Frame of an air-driven turntable. Datum: centre of the mounting face; x along the cylinder, y toward the tool.
- Piston: 24 mm, y 16.8, z −6.6, 7 bar. Its 24.4 seals must pass the pinion opening uncut. It rides on two shoes, 16 wide, on the bore's −z side.
- Pinion 14.4 across, on y. Bearings 19.05 × 3.97 from y 0.1, 26 × 5 from y 31.8; nut 21.4 across, 2 thick, below the latter.
- Clamp plate 40 across; M3 at (±9.3, ±13.3).
- Caps at x ±35: M3 at ±11 (y), ±10.2 (z) from the piston's centre; air hole 14.6 above it (z). Each seals with a 23 × 1 O-ring in the cylinder's mouth.
- Elbow valves: M5 at x ±30.5, y 18.6, seat z 25.5.
- Stop pin: 6 across, radius 23.5, lower half, to y 30.8; M6 stop screws at x ±23.5, y 32.8, locked by M4 at z 15.
- Machine: M5 at (±9.525, ±19.05), (±30.2, ±30.2); 5 mm dowels at (0, ±19.05), (±19.05, ±30.2).
- Timing pin: 4 mm, z 30.
- Light; 600 a year.

The part is a crossing of bores that must be true to each other, so I mill it from one block of 6061-T6, which also keeps it light. At 600 a year a casting tool pays back slowly, and pores would leak.

The block is 70 mm square and 38.1 thick. Channels 19.5 wide and 9.5 deep make it an I section: the upper one seats the elbow valves, and both leave a 6.5 mm base plate for the outer mounting holes. The deck above is 12.1 mm thick, enough for a stop groove 7.9 deep.

The cylinder is honed, hard anodised and polished. Each mouth opens as a cone to 25.5 mm, which leads the seals in. Round the pinion opening the bore is undercut to 24.7 mm, with ramps, so a 24.4 mm seal passes the edge untouched. That leaves webs of about 0.4 mm to the bearing pockets, acceptable because they lie between the piston's seals.

The part in CadQuery (millimetres):

```python
"""Body."""

import math
import cadquery as cq

EDGE, SMALL_EDGE, TAP_EDGE = 0.3, 0.2, 0.1  # edge breaks and lead-ins
PITCH = {2.5: 0.35, 3: 0.5, 4: 0.7, 5: 0.8, 6: 1.0, 12: 1.0, 17: 0.5}
DRILL_POINT = 118
CORNERS = ((-1, -1), (1, -1), (1, 1), (-1, 1))
SIDES = (1, -1)  # right, left
BASE, CORNER_R = 70, 4
BASE_T, DECK_Y, BODY_T = 6.5, 26, 38.1
WAIST = 25.5  # half its height; the lower channel is like the upper
HALF = BASE / 2
GRID, OUTER_GRID = 19.05, 30.2
MOUNT_D, MOUNT_THREAD, MOUNT_DRILL = 5, 7.5, 9  # depths
DOWEL_D, DOWEL_CORE, DOWEL_DEPTH, DOWEL_DRILL = 5, 4.8, 5, 6  # depths
ACCESSORY_X, ACCESSORY_D = 17.3, 4  # two spare holes through the deck
INNER_SCREWS = [(i * GRID / 2, k * GRID) for i, k in CORNERS]
INNER_DOWELS = [(0, -GRID), (0, GRID)]
OUTER_SCREWS = [(i * OUTER_GRID, k * OUTER_GRID) for i, k in CORNERS]
OUTER_DOWELS = [(i * GRID, k * OUTER_GRID) for i, k in CORNERS]
ACCESSORY_HOLES = [(-ACCESSORY_X, OUTER_GRID), (ACCESSORY_X, OUTER_GRID)]
MODULE, TEETH = 0.6, 22
PITCH_R = MODULE * TEETH / 2
BORE, BORE_Y, BORE_Z = 24, 16.8, -PITCH_R  # H8, honed and polished to Ra 0.3
MOUTH_D, MOUTH_ANGLE = 25.5, 30  # a cone at each end leads the piston seals in and seats the cap's O-ring
MOUTH_DEPTH = (MOUTH_D - BORE) / 2 / math.tan(math.radians(MOUTH_ANGLE))
PINION_HOLE = 14.8
UNDERCUT_D, UNDERCUT_RAMP, UNDERCUT_RAMP_LENGTH = 24.7, 14, 2
UNDERCUT_ARC, UNDERCUT_RUN_OUT = 200, 9  # the track of the guide shoes stays whole
PORT_X, PORT_Y, PORT_D = 30.5, 18.6, 5
PORT_THREAD, PORT_DRILL = 5, 18
AIR_D, AIR_UP, AIR_DEPTH = 1.5, 14.6, 5  # above the bore's centre
SMALL_BEARING, SMALL_BEARING_Y = (12.7, 19.05, 3.97, 14.5), 0.1  # R1212ZZ, the floating one: the pinion slides in it
MAIN_BEARING, MAIN_BEARING_Y = (17, 26, 5, 19.9), 31.8  # 6803, the locating one: both rings are clamped
SMALL_SEAT_D, SMALL_SEAT = SMALL_BEARING[1] + 0.03, SMALL_BEARING_Y + SMALL_BEARING[2]  # F7, for retaining compound: the ring is too thin to press
RELIEF_D, RELIEF_Y = 22.2, 29.55  # room for the bearing nut
CLAMP_D = 40
CLAMP_Y, CLAMP_RECESS = MAIN_BEARING_Y + MAIN_BEARING[2], CLAMP_D + 1
CLAMP_NIP = 0.2  # the outer ring stands proud of the recess, by 0.08 if it is 0.12 under width, so that the plate bears on the ring
RECESS_Y = CLAMP_Y - CLAMP_NIP
CLAMP_R = 16.2
CLAMP_ANGLE = 55
CLAMP_THREAD = 6.2
CLAMP_DRILL = 7.2
CLAMP_SCREWS = [(i * CLAMP_R * math.cos(math.radians(CLAMP_ANGLE)), k * CLAMP_R * math.sin(math.radians(CLAMP_ANGLE))) for i, k in CORNERS]
M3 = 3
STOP_R = 23.5
STOP_Y = 32.8
STOP_D = 6
STOP_CLEAR, STOP_CLEAR_DEPTH = 6.5, 14
GROOVE_W, GROOVE_Y, GROOVE_END = 7, 30.2, 2
STOP_THREAD_END = 1.5
LOCK_Z = 15
LOCK_D = 4
LOCK_THREAD = 7.2
LOCK_DRILL = 10.5
CAP_SCREW_ACROSS, CAP_SCREW_UP = 11, 10.2
CAP_SCREWS = [(i * CAP_SCREW_ACROSS, k * CAP_SCREW_UP) for i, k in CORNERS]
CAP_THREAD = 5.6
CAP_DRILL = 6.6
TIMING_R, TIMING_D, TIMING_DEPTH = 30, 4, 8  # a pin through the flange into the deck holds mid swing for assembly
BASE_FACE = cq.Plane.named("XZ")
DECK_FACE = cq.Plane(origin=(0, BODY_T, 0), xDir=(-1, 0, 0), normal=(0, 1, 0))
END_FACE = {s: cq.Plane(origin=(s * HALF, BORE_Y, BORE_Z), xDir=(0, s, 0), normal=(s, 0, 0)) for s in SIDES}


def turned(*outline):
    """A solid of revolution about z, from (radius, z) corners."""
    return cq.Workplane("XZ").polyline(outline).close().revolve(360, (0, 0, 0), (0, 1, 0))


def point_length(d):
    return d / 2 / math.tan(math.radians(DRILL_POINT / 2))


def drilled(d, depth, edge=0.0):
    """A drilled hole below z = 0, with its point and a chamfered mouth."""
    mouth = [(d / 2 + edge, 0), (d / 2, -edge)] if edge else [(d / 2, 0)]
    return turned((0, 0), *mouth, (d / 2, -depth), (0, -depth - point_length(d)))


def stepped(d, depth, drill_d, drill_depth, edge):
    """A tapped or reamed hole below z = 0, in a deeper drilling."""
    return turned((0, 0), (d / 2 + edge, 0), (d / 2, -edge), (d / 2, -depth), (drill_d / 2, -depth),
                  (drill_d / 2, -drill_depth), (0, -drill_depth - point_length(drill_d)))


def tapped(d, depth, drill_depth, edge=TAP_EDGE):
    return stepped(d, depth, d - PITCH[d], drill_depth, edge)


def placed(tool, plane, points=((0, 0),)):
    """Copies of a tool at points on a plane."""
    return cq.Workplane(plane).pushPoints(points).eachpoint(lambda place: tool.val().moved(place), True)


def polar(r, angle):
    return r * math.cos(angle), r * math.sin(angle)


def undercut():
    """Along z, about the pinion's window, +y toward the pinion; a run-out on each side meets the undercut's circle."""
    end = math.radians(90 - UNDERCUT_ARC / 2)
    (x, y), meets = polar(UNDERCUT_D / 2 - UNDERCUT_RUN_OUT, end), polar(UNDERCUT_D / 2, end)
    across, up = polar(UNDERCUT_RUN_OUT, (end - math.pi / 2) / 2)
    middle = (x + across, y + up)
    return (
        cq.Workplane("XY")
        .moveTo(x, y - UNDERCUT_RUN_OUT)
        .threePointArc(middle, meets)
        .threePointArc((0, UNDERCUT_D / 2), (-meets[0], meets[1]))
        .threePointArc((-middle[0], middle[1]), (-x, y - UNDERCUT_RUN_OUT))
        .close()
        .extrude(PINION_HOLE / 2)
        .faces(">Z").wires().toPending()
        .extrude(UNDERCUT_RAMP_LENGTH, taper=UNDERCUT_RAMP)
        .mirror("XY", union=True)
    )


body = (
    cq.Workplane(BASE_FACE)
    .rect(BASE, BASE)
    .extrude(-BODY_T)
    .edges("|Y").fillet(CORNER_R)
    .faces("<Y or >Y").edges().chamfer(EDGE)
)
# channels between base plate and deck
body = body.cut(
    cq.Workplane("XY")
    .pushPoints([(0, (BASE_T + DECK_Y) / 2, s * HALF) for s in SIDES])
    .box(2 * BASE, DECK_Y - BASE_T, 2 * (HALF - WAIST))
)

# base face: mounting holes, seat of the small bearing, room for the pinion
seat_r = SMALL_SEAT_D / 2
pinion_room = turned((0, 0), (seat_r + EDGE, 0), (seat_r, -EDGE), (seat_r, -SMALL_SEAT), (PINION_HOLE / 2, -SMALL_SEAT),
                     (PINION_HOLE / 2, -BODY_T), (0, -BODY_T))
body = (
    body
    .cut(placed(tapped(MOUNT_D, MOUNT_THREAD, MOUNT_DRILL), BASE_FACE, INNER_SCREWS))
    .cut(placed(stepped(DOWEL_D, DOWEL_DEPTH, DOWEL_CORE, DOWEL_DRILL, SMALL_EDGE), BASE_FACE, INNER_DOWELS))
    .cut(placed(drilled(MOUNT_D, BASE_T + 1, TAP_EDGE), BASE_FACE, OUTER_SCREWS))
    .cut(placed(drilled(DOWEL_D, BASE_T + 1, EDGE), BASE_FACE, OUTER_DOWELS))
    .cut(placed(pinion_room, BASE_FACE))
)

# deck face: seat of the main bearing, recess of the clamp plate, timing hole, groove of the stop pin
seat_r, recess, floor = MAIN_BEARING[1] / 2, RECESS_Y - BODY_T, MAIN_BEARING_Y - BODY_T
main_seat = turned((0, 0), (CLAMP_RECESS / 2, 0), (CLAMP_RECESS / 2, recess), (seat_r + EDGE, recess), (seat_r, recess - EDGE),
                   (seat_r, floor), (RELIEF_D / 2, floor), (RELIEF_D / 2, RELIEF_Y - BODY_T), (0, RELIEF_Y - BODY_T))
outer, inner = STOP_R + GROOVE_W / 2, STOP_R - GROOVE_W / 2
groove = (
    cq.Workplane(DECK_FACE)
    .moveTo(-outer, GROOVE_END)
    .lineTo(-outer, 0)
    .threePointArc((0, -outer), (outer, 0))
    .lineTo(outer, GROOVE_END)
    .threePointArc((STOP_R, GROOVE_END + GROOVE_W / 2), (inner, GROOVE_END))
    .lineTo(inner, 0)
    .threePointArc((0, -inner), (-inner, 0))
    .lineTo(-inner, GROOVE_END)
    .threePointArc((-STOP_R, GROOVE_END + GROOVE_W / 2), (-outer, GROOVE_END))
    .close()
    .extrude(GROOVE_Y - BODY_T)
)
body = (
    body
    .cut(placed(main_seat, DECK_FACE))
    .cut(placed(tapped(M3, CLAMP_THREAD, CLAMP_DRILL), DECK_FACE, [(x, z, recess) for x, z in CLAMP_SCREWS]))
    .cut(placed(drilled(ACCESSORY_D, BODY_T - DECK_Y + 1, SMALL_EDGE), DECK_FACE, ACCESSORY_HOLES))
    .cut(placed(drilled(TIMING_D, TIMING_DEPTH, EDGE), DECK_FACE, [(0, TIMING_R)]))
    .cut(groove)
)

# top: the two ports and the holes of the stop screws
TOP = cq.Plane.named("XY", origin=(0, 0, HALF))
stop_holes = [(s * STOP_R, STOP_Y) for s in SIDES]
body = (
    body
    .cut(placed(tapped(PORT_D, PORT_THREAD, PORT_DRILL), TOP, [(s * PORT_X, PORT_Y, WAIST - HALF) for s in SIDES]))
    .cut(placed(drilled(STOP_CLEAR, STOP_CLEAR_DEPTH, SMALL_EDGE), TOP, stop_holes))
    .cut(cq.Workplane(TOP).pushPoints(stop_holes).circle(STOP_D / 2).extrude(STOP_THREAD_END - HALF))
)

# ends: cylinder bore with its cones and undercut, cap screws, air ways, lock screws
mouth_cone = turned((0, 0), (MOUTH_D / 2, 0), (BORE / 2, -MOUTH_DEPTH), (0, -MOUTH_DEPTH))
for s, face in END_FACE.items():
    body = (
        body
        .cut(placed(mouth_cone, face))
        .cut(placed(tapped(M3, CAP_THREAD, CAP_DRILL), face, CAP_SCREWS))
        .cut(placed(drilled(AIR_D, AIR_DEPTH), face, [(0, AIR_UP)]))
    )
body = body.cut(cq.Workplane(END_FACE[1]).circle(BORE / 2).extrude(-BASE))
body = body.cut(placed(undercut(), END_FACE[1], [(0, 0, -HALF)]))
for s, face in END_FACE.items():
    body = body.cut(placed(tapped(LOCK_D, LOCK_THREAD, LOCK_DRILL), face, [(s * (STOP_Y - BORE_Y), LOCK_Z - BORE_Z)]))

result = body
```
